The single control of a bath mixer: pulled outward for flow, swung for temperature. Distances are outward from the cartridge's pivot, along the lever's axis.
- Fits a 9 mm square stem that ends at 31 mm.
- Tilts 25 degrees and swings 50 degrees each way.
- Swings over a fixed trim dome of 22 mm radius centred on the pivot, without touching it. The dome is chromed to be seen, ends at 16.5 mm with an open mouth for the stem, and sits on a 40 mm round boss whose face is at 10 mm.
- Column surface 15 mm behind the pivot; fingers need at least 45 mm between it and the grip, which hangs down.
- Above, a diverter pin comes within 39 mm of the axis, 7 to 16 mm out.
- 50 N at the grip's tip.
- Removable, with no fixing in sight; bright chrome look.
- 5,000 a year.

A thin paddle growing out of a hollow hub, with a square socket inside, would be slow to machine. It is die-cast in zinc, tapped, tumbled and chromed.

The hub is 40 mm across to match the boss. Inside it is about 37 mm wide at the rim, which swings 0.8 mm clear of the dome (about 0.3 mm after play). The socket and its rib end 22 mm from the pivot. At full pull the dome's upper edge stands 16.5 cos 25° + 14.55 sin 25° = 21.1 mm out along the lever's axis, so they pass it 0.9 mm clear (about 0.4 mm after play). Just 0.5 mm longer, they would pass at 0.4 mm, less than the 0.5 mm of play, and could touch. The rim is cut at 5 degrees, shorter on top, where it moves toward the body when the paddle is pulled. Walls run from 1.2 mm at the rim to 2.1 mm at the root, with draft along the axis.

The paddle is 38 mm wide, 3.5 mm thick and reaches 88 mm down. Beyond the 5 mm root radius, 50 N x 63 mm / 77.6 mm³ = 41 MPa, modest for zinc.

The socket tapers to 9.1 mm and grips the last 9 mm of stem. An M4 set screw enters through a rib on top, and its hole is counterbored for a plug.

The model, in CadQuery:

```python
"""Lever. z = 0 is its outer face, 41.5 mm out from the pivot; z points outward and y up.

FLOOR_Y and LEVER_Y count from the column's axis, 36 mm behind the pivot.
"""

import math

import cadquery as cq

BOSS_D = 40
FLOOR_Y = 8
STEM_TOP = 59
LEVER_Y, LEVER_L, PADDLE_W, PADDLE_T, LEVER_FLARE, LEVER_RIM, RIM_SLANT = 77.5, 88, 38, 3.5, 5, 26.5, 5
LEVER_BORE, LEVER_END, SOCKET, SOCKET_WALL, SOCKET_L, RIB_W, LEVER_SCREW_Z = 37, 2.5, 9.1, 2, 19.5, 6.5, -15
PLUG_D, PLUG_L, PLUG_HEAD_D, PLUG_HEAD = 4.5, 4, 6, 0.8


def turned(*profile):
    """A round solid about z from a closed row of (diameter, z)."""
    points = [(d / 2, z) for d, z in profile]
    return cq.Workplane("XZ").polyline(points).close().revolve(360, (0, 0, 0), (0, 1, 0))


LEVER_EDGE = 1
STEM_GRIP = FLOOR_Y + STEM_TOP - LEVER_Y + SOCKET_L


def lever_casting():
    hub_r, depth = BOSS_D / 2, LEVER_RIM + 4
    reach = LEVER_L + 1  # the flare runs a little past the paddle's end
    flare = (
        cq.Sketch()
        .polygon([
            (0, 0), (0, -depth), (hub_r - 0.4, -depth), (hub_r, -PADDLE_T),
            (reach, -PADDLE_T), (reach, 0), (0, 0),
        ])
        .vertices(cq.selectors.NearestToPointSelector((hub_r, -PADDLE_T, 0)))
        .fillet(LEVER_FLARE)
        .reset()
    )
    paddle = (
        cq.Workplane("YX")
        .center((PADDLE_W / 2 - LEVER_L) / 2, 0)
        .slot2D(LEVER_L + PADDLE_W / 2, PADDLE_W)
        .extrude(depth, taper=0.5)
    )
    body = (
        cq.Workplane("XZ")
        .placeSketch(flare)
        .revolve(360, (0, 0, 0), (0, 1, 0))
        .intersect(paddle)
        .union(turned((0, 0), (BOSS_D, 0), (BOSS_D - 0.8, -depth), (0, -depth)))
        .faces(">Z").edges().fillet(LEVER_EDGE)
    )

    slant = math.radians(RIM_SLANT)
    rim = cq.Plane((0, 0, -LEVER_RIM), (1, 0, 0), (0, -math.sin(slant), math.cos(slant)))
    body = body.cut(cq.Workplane(rim).rect(2 * BOSS_D, 2 * BOSS_D).extrude(-depth))
    body = body.cut(turned((0, -LEVER_END), (LEVER_BORE - 1.2, -LEVER_END), (LEVER_BORE, -depth), (0, -depth)))

    # Socket that seats on the end of the 9 mm square stem, and a rib for the set screw
    base = cq.Workplane("XY", origin=(0, 0, -SOCKET_L))
    height = SOCKET_L - LEVER_END + 0.5
    outline = (
        cq.Sketch()
        .rect(SOCKET + 2 * SOCKET_WALL, SOCKET + 2 * SOCKET_WALL)
        .vertices()
        .fillet(SOCKET_WALL)
        .reset()
    )
    socket = base.placeSketch(outline).extrude(height, taper=-1)
    rib = (
        cq.Workplane("XY", origin=(0, LEVER_BORE / 4, -SOCKET_L))
        .rect(RIB_W, LEVER_BORE / 2)
        .extrude(height, taper=-1)
    )
    body = body.union(socket.union(rib))
    for mouth, reach in ((SOCKET + 0.2, STEM_GRIP), (SOCKET - 1.6, SOCKET_L - LEVER_END)):
        body = body.cut(
            cq.Workplane("XY", origin=(0, 0, -SOCKET_L)).rect(mouth, mouth).extrude(reach, taper=0.6)
        )
    return body


PLUG_SEAT = BOSS_D / 2 - PLUG_HEAD - 0.2
PLUG_BORE = PLUG_SEAT - PLUG_L - 0.5

# M4 set screw under a plug
screw_hole = (
    cq.Workplane("ZX", origin=(0, 0, LEVER_SCREW_Z))
    .circle(4 / 2).extrude(PLUG_BORE)
    .faces(">Y").workplane()
    .circle(PLUG_D / 2).extrude(PLUG_SEAT - PLUG_BORE)
    .faces(">Y").workplane()
    .circle((PLUG_HEAD_D + 0.2) / 2).extrude(BOSS_D - PLUG_SEAT)
)

result = lever_casting().cut(screw_hole)
```
